- Job: a thumb turns it to set a pipe wrench's moving jaw. It then holds that jaw against the full pull, and the setting must not creep.
- Datum: centre of its front face, axis along the jaw's shank.
- Shank: flat, 10 mm thick, threaded on its two narrow edges only. Thread 19.5 mm outside, 15.5 at the rounded roots, pitch 4.23 mm, grooves 1.8 mm wide at the root, 29° between flanks, right hand.
- Window in the aluminium handle: 16 mm long, with room for 31 mm across. The front seat is about 25 mm wide, split by an 11 mm slot for the shank.
- Load: 14 kN forward onto that seat.
- Wet gloves and grit; the shank is taken out for cleaning and must start again easily.
- Yearly need: 20,000.

The window leaves 16 mm of length. A nut 14 mm wide turns freely in it and holds 3.3 pitches of thread.

At 27 mm across it stands a little proud of the 25 mm seat, so the thumb finds it from either side. Two bands of diamond knurl, each 5.3 mm wide, give grip to a wet glove, with a plain groove between them.

The load is steady and the shape is round, so plain C45 bar will do: turned, knurled, bored and threaded, then hardened and blackened. The thread runs right through and has about 0.5 mm of end play on the shank, which bears grit and the small movement of hardening. The bore is 16.5 mm, clear of the shank's rounded roots, and 1 mm chamfers at both mouths help the shank to start.

The setting holds by itself: a 4.23 mm pitch on a 17.5 mm mean diameter climbs at only 4.4 degrees, below the friction angle of oiled steel.

CAD program (CadQuery, mm):

```python
"""Adjusting nut. The origin is the middle of the nut, on its axis x; the front face lies at x = 7."""

from math import radians, tan
import cadquery as cq

THREAD_D, PITCH, THREAD_DEEP, THREAD_ROOT, THREAD_ANGLE = 19.5, 25.4 / 6, 2, 1.8, 29
NUT_D, NUT_WIDE, NUT_EDGE, BAND, GROOVE_D = 27, 14, 1.5, 5.3, 25.5
KNURLS, KNURL_DEEP, KNURL_ANGLE = 60, 0.4, 30
THREAD_PLAY, NUT_CHAMFER, GROOVE_TURNS = 0.5, 1, 6
NUT_BORE = THREAD_D + 2 * THREAD_PLAY - 2 * THREAD_DEEP  # clears the shank's rounded roots


def thread_turn(root_d, way):
    """One turn of the thread's groove along x. It opens outward (way 1) or inward (-1) from its root."""
    root, deep = root_d / 2, THREAD_DEEP + 0.2
    crest, mouth = root + way * deep, THREAD_ROOT / 2 + deep * tan(radians(THREAD_ANGLE / 2))
    groove = (
        cq.Workplane("XZ")
        .polyline([(root, -THREAD_ROOT / 2), (crest, -mouth), (crest, mouth), (root, THREAD_ROOT / 2)])
        .close()
        .sweep(cq.Workplane(obj=cq.Wire.makeHelix(PITCH, PITCH, root)), isFrenet=True)
    )
    return groove.rotate((0, 0, 0), (0, 1, 0), 90)


r, bore, end = NUT_D / 2, NUT_BORE / 2, NUT_WIDE / 2

# one half, with its diamond knurl
nut = (
    cq.Workplane("XY")
    .moveTo(0, bore)
    .lineTo(end - NUT_CHAMFER, bore)
    .lineTo(end, bore + NUT_CHAMFER)
    .lineTo(end, r - NUT_EDGE)
    .tangentArcPoint((end - NUT_EDGE, r), relative=False)
    .lineTo(end - BAND, r)
    .lineTo(end - BAND, GROOVE_D / 2)
    .lineTo(0, GROOVE_D / 2)
    .close()
    .revolve(360, (0, 0, 0), (1, 0, 0))
)
for hand in (KNURL_ANGLE, -KNURL_ANGLE):
    groove = (
        cq.Workplane("XY")
        .box(BAND + 2, 0.7, 0.7, centered=(True, False, False))
        .rotate((0, 0, 0), (1, 0, 0), 45)
        .rotate((0, 0, 0), (0, 0, 1), hand)
        .translate((end - BAND / 2, 0, r - KNURL_DEEP))
    )
    grooves = [groove.rotate((0, 0, 0), (1, 0, 0), 360 * k / KNURLS).val() for k in range(KNURLS)]
    nut = nut.cut(cq.Workplane("XY").newObject(grooves))
nut = nut.mirror("YZ", union=True)

turn = thread_turn(THREAD_D + THREAD_PLAY, -1)
turns = [turn.translate(((k - GROOVE_TURNS / 2) * PITCH, 0, 0)).val() for k in range(GROOVE_TURNS)]
nut = nut.cut(cq.Workplane("XY").newObject(turns))

result = nut
```
